Please design the roller that tightens the travel belt of a small outdoor robot. There is one in each robot, 60 a year.

It turns on a fixed, greased stud of 9.9 mm diameter. The free length between the washer at the stud's foot and its 16 mm head is 20 mm. The smooth back of a toothed belt, 15 mm wide, runs over the roller, centred on that length. Flanged pulleys elsewhere guide the belt sideways.

The belt presses on the roller with up to 590 N and runs at 0.1 m/s. The nearest pulley flange has a radius of 26 mm, and its axis comes within 50 mm of the stud's. Rain and cement dust get in.

At this speed a ball bearing isn't needed. A plain acetal sleeve on a greased stud carries 590 / (10 × 19.5) = 3.0 MPa, slides at only about 0.03 m/s, and doesn't rust.

The bore is 10, which leaves 0.1 on the stud. The length of 19.5 leaves 0.5 of end play under the head. The belt has over 1.5 mm of flat surface to spare on each side, and since the pulleys guide it, the roller needs no flanges. That keeps it a straight cylinder.

The outside is 30 mm, which stays clear of the pulley even with the belt on it. The outer edges are broken by 0.5 so that they can't cut the belt. It is turned from rod, parted off and faced on its back; sixty a year don't justify a mould.

The part in OpenSCAD (millimetres):

```openscad
// Belt idler.

$fn = 96;

BREAK = 0.5;
IDLER_D = 30;
IDLER_L = 19.5;
IDLER_BORE = 10;

// A tube about z with its outer edges broken.
module tube(outside, bore, length) {
    rotate_extrude()
        polygon([
            [bore / 2, 0],
            [outside / 2 - BREAK, 0],
            [outside / 2, BREAK],
            [outside / 2, length - BREAK],
            [outside / 2 - BREAK, length],
            [bore / 2, length]
        ]);
}

tube(outside = IDLER_D, bore = IDLER_BORE, length = IDLER_L);
```
